Where the power lead enters a servo motor, a hood must cover its terminals (310 V), keep water out and hold the lead. Datum: top of the gasket, which is 0.8 mm thick when squeezed, on the motor's flat side; x along the lead's exit, z outward.

- M2 threads at x = -1, y = ±8.5. Screws may enter the wall by 3.8 mm at most.
- Plug window 5 x 10.6 at (-5.8, 2); earth terminal at (-7.2, -6.3), radius 2.6, its barrel out to 9 at 27°, up to 4.5 high.
- The flat ends at x = -12.
- Lead 6 mm thick, axis at z = 5.3. Its rubber grommet has a D-shaped neck 8 wide, reaching down to the gasket, for a 1.6 mm wall at x = 12.
- A hexagonal crimped ring, 8 across flats and 3 long, sits on the lead at x = 6.2.
- Pull, push or twist must not reach the terminals; people lift the 1.4 kg motor by its lead.
- Height limit 19 mm.
- Mould without slides; 3,000 a year.

Lifting the motor puts 14 N on the lead, and the crimped ring has to take it. Two ribs, 1.2 mm thick, stand across the lead with a pocket of 8.3 x 3.3 mm between them. The ring drops in from the foot and can neither slide nor turn.

The rest of the inside opens toward the foot too, and the screw shelves open outward, so the mould needs no slides. The grommet's notch is 7.6 mm wide, squeezes the 8 mm neck, and has flanks leaning 4° where the mould's halves shut on each other.

The material is glass-filled PA6 of V0 grade, because it encloses live terminals. Walls are about 1.6 mm, except the roof between the screw shelves, which is 13.2 - 10.4 = 2.8 mm thick and may show a sink mark; the inside is cored beside the screw bosses, which keeps the plastic even elsewhere and leaves room for plug and earth terminal.

The foot is 24 x 22 mm and the hood 13.2 high, with sloping shoulders and a rounded tail. The screws sit on shelves 10 mm up: an M2 x 14 then enters the wall by 14 - 10 - 0.8 = 3.2 mm, within the limit. The threads run through the wall into the motor, so the screws carry a locking and sealing patch; plain ones would let water in.

The model, in build123d:

```python
"""Power outlet. Origin on its foot; the lead leaves along +x."""

from math import cos, radians, sin, tan
from build123d import *

UP = (Align.CENTER, Align.CENTER, Align.MIN)
CUT = Mode.SUBTRACT
CLEAR = {2: 2.4, 2.5: 2.9, 3: 3.4}
OUTLET, OUTLET_WALL, OUTLET_SCREW, OUTLET_DRAFT = (24, 22), 1.6, (-1, 8.5), 1
OUTLET_CORES = ((-8.6, -4.6), (2.6, 10))
POWER_OUTLET_H = 13.2
POWER_OUTLET_SHELF = 10
LEAD_D = 6
LEAD_H = 5.3
GROMMET_HOLE = 7.6
CHANNEL_W = 10.4
CHANNEL_H = 10.4
SHUT_OFF = 4  # lean of the grommet's notch, where the halves of the mould shut on each other
LEAD_RING, LEAD_RING_X, TRAP_RIB, TRAP_PLAY = (8, 3), 6.2, 1.2, 0.15  # a hexagonal ring, crimped on the jacket, lies between two ribs
OUTLET_BOSS_R = 2.8


def polar(r, angle):
    return r * cos(radians(angle)), r * sin(radians(angle))


OUTLET_SCREWS = [(OUTLET_SCREW[0], s * OUTLET_SCREW[1]) for s in (-1, 1)]


def u_outline(width, lean=SHUT_OFF):
    """Across an outlet: round over the lead, and open toward the foot."""
    x, rise = polar(width / 2, lean)
    foot = x + (LEAD_H + rise) * tan(radians(lean))
    with BuildSketch(mode=Mode.PRIVATE) as outline:
        with BuildLine():
            Polyline((-x, LEAD_H + rise), (-foot, 0), (foot, 0), (x, LEAD_H + rise))
            CenterArc((0, LEAD_H), width / 2, lean, 180 - 2 * lean)
        make_face()
    return outline.sketch


def outlet_bosses():
    """Round the two screws of an outlet, out to its wall."""
    with BuildSketch(mode=Mode.PRIVATE) as bosses:
        with Locations(*[(x, y + (2 if y > 0 else -2)) for x, y in OUTLET_SCREWS]):
            SlotCenterToCenter(4, 2 * OUTLET_BOSS_R, rotation=90)
    return bosses.sketch


def ring_trap():
    """Two ribs across the lead, and between them a pocket that holds its ring against pull, push and twist."""
    width, length = (s + 2 * TRAP_PLAY for s in LEAD_RING)
    with BuildPart(mode=Mode.PRIVATE) as trap:
        with BuildSketch(Plane.XY.shift_origin((LEAD_RING_X, 0, 0))):
            Rectangle(length + 2 * TRAP_RIB, width + 2 * TRAP_RIB)
        extrude(amount=POWER_OUTLET_H, taper=-OUTLET_DRAFT / 2)
        with BuildSketch(Plane.XY.shift_origin((LEAD_RING_X, 0, 0))):
            Rectangle(length, width)
        extrude(amount=POWER_OUTLET_H, taper=OUTLET_DRAFT / 2, mode=CUT)
        with BuildSketch(Plane.YZ):
            add(u_outline(LEAD_D + 2 * TRAP_PLAY, OUTLET_DRAFT))
        extrude(amount=OUTLET[0] / 2, mode=CUT)
    return trap.part


def outlet_room(shelf):
    """The hollow of an outlet: a channel for the lead, cored corners beside the screw bosses, and a notch for the grommet."""
    length, width = (s - 2 * OUTLET_WALL for s in OUTLET)
    with BuildPart(mode=Mode.PRIVATE) as room:
        with BuildSketch():
            RectangleRounded(length, width, 1)
            add(outlet_bosses(), mode=CUT)
        extrude(amount=shelf - OUTLET_WALL, taper=OUTLET_DRAFT)
        with BuildSketch():
            RectangleRounded(length, CHANNEL_W, 1)
        extrude(amount=CHANNEL_H, taper=OUTLET_DRAFT)
        chamfer(room.faces().sort_by(Axis.Z)[-1].edges(), 0.6)
        with BuildSketch(Plane.YZ.offset(OUTLET[0] / 2)):
            add(u_outline(GROMMET_HOLE))
        extrude(amount=-2 * OUTLET_WALL)
        add(ring_trap(), mode=CUT)
    return room.part


def power_outlet_room():
    """Cored up under the shoulders too, before and behind the screws."""
    edge, crown = OUTLET[1] / 2 - OUTLET_WALL - 0.3, POWER_OUTLET_H - OUTLET_WALL - 0.2
    with BuildPart(mode=Mode.PRIVATE) as room:
        for start, end in OUTLET_CORES:
            with BuildSketch():
                with Locations(((start + end) / 2, 0)):
                    RectangleRounded(end - start, 2 * edge, 0.8)
            extrude(amount=crown, taper=OUTLET_DRAFT)
        with BuildSketch(Plane.YZ):
            Polygon((-edge - 1, 0), (edge + 1, 0), (edge + 1, crown - 3.2), (edge - 2.2, crown), (2.2 - edge, crown), (-edge - 1, crown - 3.2), align=None)
        extrude(amount=OUTLET[0], both=True, mode=Mode.INTERSECT)
        add(ring_trap(), mode=CUT)
        add(outlet_room(POWER_OUTLET_SHELF))
    return room.part


def outlet_holes(shelf):
    with BuildPart(mode=Mode.PRIVATE) as screws:
        with Locations(*OUTLET_SCREWS):
            Cone(CLEAR[2] / 2 + 0.1, CLEAR[2] / 2, shelf, align=UP)
    return screws.part


with BuildPart() as outlet:
    with BuildSketch():
        RectangleRounded(*OUTLET, 1.5)
    extrude(amount=POWER_OUTLET_H, taper=OUTLET_DRAFT)
    with BuildSketch(Plane.YZ):  # sloping shoulders
        Polygon((-12, 0), (12, 0), (12, POWER_OUTLET_H - 4.5), (7.5, POWER_OUTLET_H), (-7.5, POWER_OUTLET_H), (-12, POWER_OUTLET_H - 4.5), align=None)
    extrude(amount=OUTLET[0], both=True, mode=Mode.INTERSECT)
    with BuildSketch(Plane.XZ) as side:  # rounded tail
        with Locations((-OUTLET[0] / 2 - 0.1, -1)):
            Rectangle(OUTLET[0] + 1, POWER_OUTLET_H + 1.1, align=(Align.MIN, Align.MIN))
        fillet(side.vertices().group_by(Axis.Y)[-1].sort_by(Axis.X)[0], 5)
    extrude(amount=OUTLET[1], both=True, mode=Mode.INTERSECT)
    with BuildSketch(Plane.XY.offset(POWER_OUTLET_H)):
        with Locations(*[(x, y + (2 if y > 0 else -2)) for x, y in OUTLET_SCREWS]):
            SlotOverall(8.8, 4.8, rotation=90)
    extrude(amount=POWER_OUTLET_SHELF - POWER_OUTLET_H, taper=OUTLET_DRAFT, mode=CUT)
    add(power_outlet_room(), mode=CUT)
    add(outlet_holes(POWER_OUTLET_SHELF), mode=CUT)

result = outlet.part
```
